A firefighting robot wets itself against radiant heat from a head above its water cannon. Water arrives from below through a G3/4 male pipe thread, 14 mm long with its relief, at about 1.2 MPa. A cap of 70 mm closes the top and has two cones inside, one above the other. Level water must strike them 83.5 and 89 mm above the head's lower face, evenly all round. The cap's flat roof rests 97 mm up and has an M8 x 1 thread, 9 mm deep. Its rim hangs 80 mm up, open 63 mm wide for the water to leave. Spend no more than 2 L/s. It works outdoors in dirty water, and 100 are made a year.

The cap spreads the water, so this part only has to aim and meter it. A post of 24 mm stands up inside the cap, with two rings of eight level holes at the heights of the cones. The rings are offset by half a step, so the upper and lower jets alternate.

Each hole is 2 mm, large enough to pass fine grit. Sixteen have 50 mm² of area; at 49 m/s and a discharge factor of 0.7 they pass 1.7 L/s. The post's bore is 14 mm, three times that area, so all holes see the same pressure, and its 5 mm wall guides the jets.

Below, a 52 mm body gives plenty of metal round the G3/4 thread. On top an M8 x 1 stud holds the cap on the post's flat end. The water lifts the cap with less than 100 N, which is nothing for the stud. All of it is turned from one 6061 bar, cross-drilled, and hard-anodised against wear.

The model, in CadQuery:

```python
"""Spray head. Two rings of level jets in its post pass 1.7 L/s."""

import cadquery as cq

G34 = (26.44, 1.814)
SPRAY_RIM = 80
SPRAY_ROOF = 97
SPRAY_SEAM = 22
SPRAY_POST = 24
SPRAY_JET_Z = (89, 83.5)
SPRAY_COUNT = 8


def turned(*corners):
    """A turned piece whose half section runs through corners (diameter, z)."""
    points = [(d / 2, z) for d, z in corners]
    return cq.Workplane("XZ").polyline(points).close().revolve(360, (0, 0, 0), (0, 1, 0))


SPRAY_THREAD, SPRAY_STUD_END = (8, 1), SPRAY_ROOF + 7.5
G34_DRILL = round(4 * (G34[0] - G34[1])) / 4


def spray_head_blank():
    return turned(
        (0, 0), (40, 0), (52, 12),
        (52, SPRAY_SEAM), (49, SPRAY_SEAM), (49, SPRAY_SEAM + 2), (52, SPRAY_SEAM + 2),
        (52, 56), (40, 70),
        (40, SPRAY_RIM - 3), (38, SPRAY_RIM - 2),
        (SPRAY_POST, SPRAY_RIM - 2), (SPRAY_POST, SPRAY_ROOF),
        (6, SPRAY_ROOF), (6, SPRAY_ROOF + 2), (SPRAY_THREAD[0], SPRAY_ROOF + 2),
        (SPRAY_THREAD[0], SPRAY_STUD_END - 0.6), (SPRAY_THREAD[0] - 1.2, SPRAY_STUD_END),
        (0, SPRAY_STUD_END),
    )


# blind holes end in the drill's point
inlet = turned(
    (0, 0), (G34[0], 0), (G34[0], 18), (G34_DRILL, 18),
    (G34_DRILL, 56), (0, 56 + 0.3 * G34_DRILL),
)
bore = turned((0, 0), (14, 0), (14, SPRAY_JET_Z[0] + 1), (0, SPRAY_JET_Z[0] + 1 + 0.3 * 14))

head = spray_head_blank().cut(inlet).cut(bore)

for ring, z in enumerate(SPRAY_JET_Z):
    jet = cq.Workplane("YZ", origin=(SPRAY_POST / 2, 0, z)).circle(1).extrude(-6)
    for k in range(SPRAY_COUNT):
        angle = (k + 0.25 + ring / 2) * 360 / SPRAY_COUNT
        head = head.cut(jet.rotate((0, 0, 0), (0, 0, 1), angle))

result = head
```
